An intermediate gear in a robot's wrist turns on this fixed pin, which stands on a boss in a closed, greased gear room. With the boss's face as datum, the boss has an 18 mm pilot hole 5 mm deep and an M8 thread below it, two 6204 bearings (20 mm bore) and two loose spacers stack up to 38 mm, and the room's cover lies at 48.6 mm. The teeth push sideways with up to 3.0 kN at a height of 21.5 mm, the bearings' inner rings must not creep, and 150 pins a year are wanted.

One M8 screw down the middle can hold the pin and clamp the whole stack. The pin therefore has a 28 mm head that bears on the upper inner ring, and its lower shoulder stands 0.5 mm clear of the boss. All of the screw's pull then goes through rings and spacers.

The side load makes 3.0 × 21.5 = 65 N m at the boss. With about 29 kN from a grade 12.9 screw, a spacer of 28 mm stays seated up to roughly 150 N m. The journal is 0.012 mm over 20 mm, a light press fit, and the pilot is 17.96 mm.

On top of the head, the screw would reach 50 mm and hit the cover. A counterbore 7.5 mm deep brings it down to 42.5 mm. The pin is turned from 42CrMo4 and blackened.

The part in CadQuery (millimetres):

```python
"""Idler pin. Its shoulder stands clear, so that the screw clamps the two inner rings and the two spacers."""

import cadquery as cq

PLAY = 0.04
TIGHT = {"ball bearing": 0.012}  # press fits
M8_CLEAR = 9
IDLER_5_WIDTH = 33
IDLER_BEARING, IDLER_SPACER, IDLER_PILOT, IDLER_HEAD = (20, 47, 14), (28, 5), (18, 4.5), (28, 4, 7.5)  # 6204; head: diameter, height, counterbore

IDLER_BORE = IDLER_BEARING[0]
IDLER_TOP = IDLER_SPACER[1] + IDLER_5_WIDTH
IDLER_JOURNAL = IDLER_BORE + TIGHT["ball bearing"]

pilot = (
    cq.Workplane("XY", origin=(0, 0, -IDLER_PILOT[1]))
    .circle((IDLER_PILOT[0] - PLAY) / 2)
    .extrude(IDLER_PILOT[1] + 0.5)
    .faces("<Z").edges().chamfer(0.5)
)
journal = (
    cq.Workplane("XY", origin=(0, 0, 0.5))
    .circle(IDLER_JOURNAL / 2)
    .extrude(IDLER_TOP - 0.5)
    .faces("<Z").edges().chamfer(0.4)
)
head = (
    cq.Workplane("XY", origin=(0, 0, IDLER_TOP))
    .circle(IDLER_HEAD[0] / 2)
    .extrude(IDLER_HEAD[1])
    .faces(">Z").edges().chamfer(0.5)
)

result = (
    journal.union(pilot).union(head)
    .faces(">Z").workplane(origin=(0, 0, 0))
    .cboreHole(M8_CLEAR, 14, IDLER_HEAD[2])
)
```
